An immersion coolant pump hangs in a machine tool's tank as a stack of equal casings. We need the plain casing: the lowest one houses an impeller, five others lead the liquid up to the head.

- Casings stack on each other at 21 mm pitch, centred and closed without a gasket.
- The lowest enters a socket of 82.4 mm bore, 5.5 mm deep, with a rim 84 mm across.
- The top one receives the head's nose, 82.2 mm across and 8 mm long, with an O-ring 79 x 2; the head's collar is 84 mm.
- Two ties lie on the stack at 84 mm diameter and press it together with 1,700 N.
- A loose sealing ring, 46 mm across, lies on the lowest floor round an impeller neck of 35.2 mm. Its retainer, 80.68 mm across, is pressed in down to that floor.
- Inside pressure 1.9 bar; water-based coolant, 0 to 80 °C.
- 60,000 a year.

The casing must centre and seal on its own copy, so each has a narrow foot and an open rim. It is drawn from 0.8 mm stainless 304, which withstands the coolant; 60,000 a year pay for the tools.

The foot is 82.2 mm across and 5 mm high. It enters the 82.4 mm bore below with 0.1 mm a side. Above it a flat shoulder is coined into the wall and sits on the rim, metal on metal. A drawn corner alone would be round there and give no flat seat. The rim opens to 83 mm, which leads in the foot and the head's O-ring.

Pressure hardly loads the wall: 0.19 x 41.2 / 0.8 = 10 MPa.

The 40 mm floor hole clears the impeller neck by 2.4 mm a side and leaves the sealing ring a 3 mm wide seat. The foot's 80.6 mm bore grips the retainer by 0.08 mm. The floor's corner has an inside radius of 1.6 mm, two thicknesses, for the draw.

The model, in OpenSCAD:

```openscad
// Chamber.

$fn = 240;

STACK_D = 84;
PITCH = 21;
SHELL_T = 0.8;
FOOT_H = 5;
FOOT_D = 82.2;
FLOOR_HOLE = 40;
// the shoulder's radii, the ramp behind it, and the rim's lead-in
COIN_R = 0.2;
COIN_RAMP = 2;
RIM_LEAD = [0.3, 0.8];

R = STACK_D / 2;
CHAMBER_LINE = [
    [FLOOR_HOLE / 2, 0],
    [FOOT_D / 2, 0, 2.4],
    [FOOT_D / 2, FOOT_H, COIN_R],
    [R, FOOT_H, COIN_R],
    [R, FOOT_H + PITCH]
];
CHAMBER_INSIDE = [
    [FLOOR_HOLE / 2, SHELL_T],
    [FOOT_D / 2 - SHELL_T, SHELL_T, 1.6],
    [FOOT_D / 2 - SHELL_T, FOOT_H, 2],
    [R - SHELL_T, FOOT_H + COIN_RAMP, 2]
];
RIM_LINE = [
    [R - SHELL_T, FOOT_H + PITCH - RIM_LEAD[1]],
    [R - SHELL_T + RIM_LEAD[0], FOOT_H + PITCH]
];

function xy(p) = [p[0], p[1]];
function unit(v) = v / norm(v);
function reverse(list) = [for (i = [len(list) - 1 : -1 : 0]) list[i]];

// The arc of radius r that rounds corner p between its neighbours a and b.
function arc(a, p, b, r) =
    let (
        u = unit(a - p),
        v = unit(b - p),
        half = acos(u * v) / 2,
        centre = p + unit(u + v) * r / sin(half),
        start = p + u * r / tan(half) - centre,
        from = atan2(start[1], start[0]),
        sweep = -sign(cross(u, v)) * (180 - 2 * half),
        steps = ceil(abs(sweep) / 6)
    )
    [for (i = [0 : steps])
        centre + r * [cos(from + sweep * i / steps), sin(from + sweep * i / steps)]];

// A face through the points; a third number rounds that corner.
module outline(points) {
    n = len(points);
    polygon([
        for (i = [0 : n - 1])
            let (p = points[i])
            each len(p) == 3
                ? arc(xy(points[(i + n - 1) % n]), xy(p), xy(points[(i + 1) % n]), p[2])
                : [p]
    ]);
}

module chamber() {
    rotate_extrude()
        outline(concat(CHAMBER_LINE, reverse(concat(CHAMBER_INSIDE, RIM_LINE))));
}

chamber();
```
